This bar carries the last axis's drive from a gear behind a robot's elbow to a mitre gear in its wrist, inside another turning tube. Positions are in mm from the rear gear's outer face.

- Rear gear: 0 to 24. Ball bearing, 15 bore: 24 to 35.
- Bronze bushes in the tube, 15.1 bore: 477 to 497 and 917 to 937.
- Needle rollers that run directly on the bar: 1,356 to 1,368, then a thrust bearing to 1,372.
- Mitre gear: from 1,372, kept from sliding off forward at 1,387. The driven axis crosses at 1,402, and the bar must stop short of it.
- Both gears: bore 14.995, with a 5 mm keyway.
- Torque 12 N m rated, 22 peak; 2,800 rpm, both ways.
- Assembled from the front, through the bushes.
- 1,000 a year.

The needles need a hard track, and hardening a 1.4 m bar this thin would warp it. I therefore saw 5/8 inch hardened shafting to 1,391 mm, mill its seats and grind it to size.

Both ends are 15.01 mm, so the gears grip with 0.015 mm. Between 37 and 1,372 it is 14.99, which runs in the needles and slips through the bushes. Each end has a short lead.

Peak torque gives 16 × 22 / (π × 0.015³) = 33 MPa in the full section. Whirling matters more: the longest span, 457 mm, first whirls near 145 Hz if the tube holds the bushes still, against 47 Hz of running.

Key seats 20 long and 3 deep set the gears' angle while the shrink fit drives. A circlip groove of 14.3 mm holds the mitre gear on.

The part in CadQuery (millimetres):

```python
"""J6 shaft, along z toward the wrist. The rear gear's outer face lies at z = -207, so z is the brief's position less 207."""

import cadquery as cq

PRESS = 0.02
K5 = 0.01
H5 = -0.01
FOREARM = 1195
BEARINGS = {"6202": (15, 35, 11)}
KEY_WIDTH = 5
KEY_SUNK = 3
KEY_SEAT = 20
CIRCLIPS = {15: (14.3, 1, 3.6, 2.2)}  # DIN 471: groove, thickness, lugs, back

J6_SHAFT = (15, 0)  # journals, bore
J4_GEAR_LENGTH = 34
J5_GEAR_LENGTH = 32
J6_GEAR_LENGTH = 24
J4_GEAR_X = -117
J5_GEAR_X = J4_GEAR_X - J4_GEAR_LENGTH
J6_GEAR_X = J5_GEAR_X - J5_GEAR_LENGTH
SMALL_MITRE_LENGTH = 30
CROSS_SHAFT = (11, 92)
SHAFT_ENDS = (J6_GEAR_X - J6_GEAR_LENGTH, FOREARM - CROSS_SHAFT[0])
SHAFT_KEYS = (J6_GEAR_X - 12, FOREARM - 23)
MITRE_CLIP = 14.1  # from the apex to the circlip at a small mitre's toe
CLIP_AT = FOREARM - MITRE_CLIP - CIRCLIPS[15][1]
J6_RUNNING = (J6_GEAR_X + BEARINGS["6202"][2] + 2, FOREARM - SMALL_MITRE_LENGTH)  # h5, in the steady bushes and the needles


def clip_groove(d, z):
    """Its floor's diameter, its start and its end."""
    return CIRCLIPS[d][0], z - 0.05, z + CIRCLIPS[d][1] + 0.05


SHAFT_LEAD = (0.4, 1.5)
size = J6_SHAFT
r = (size[0] + K5) / 2
running_r = (size[0] + H5) / 2
lead, long = SHAFT_LEAD

# Journals of k5, with a lead at each end
profile = [
    (0, SHAFT_ENDS[0]),
    (r - lead, SHAFT_ENDS[0]),
    (r, SHAFT_ENDS[0] + long),
    (r, J6_RUNNING[0]),
    (running_r, J6_RUNNING[0]),
    (running_r, J6_RUNNING[1]),
    (r, J6_RUNNING[1]),
    (r, SHAFT_ENDS[1] - long),
    (r - lead, SHAFT_ENDS[1]),
    (0, SHAFT_ENDS[1]),
]
shaft = cq.Workplane("XZ").polyline(profile).close().revolve(360, (0, 0, 0), (0, 1, 0))

# Key seats, on the side toward x
keys = (
    cq.Workplane("YZ", origin=(size[0] / 2 - KEY_SUNK, 0, 0))
    .pushPoints([(0, z) for z in SHAFT_KEYS])
    .slot2D(KEY_SEAT, KEY_WIDTH - PRESS, 90)
    .extrude(KEY_SUNK + 1)
)

# Circlip groove
floor, z0, z1 = clip_groove(size[0], CLIP_AT)
groove = (
    cq.Workplane("XY", origin=(0, 0, z0))
    .circle(size[0] / 2 + 1)
    .circle(floor / 2)
    .extrude(z1 - z0)
)

result = shaft.cut(keys).cut(groove)
```
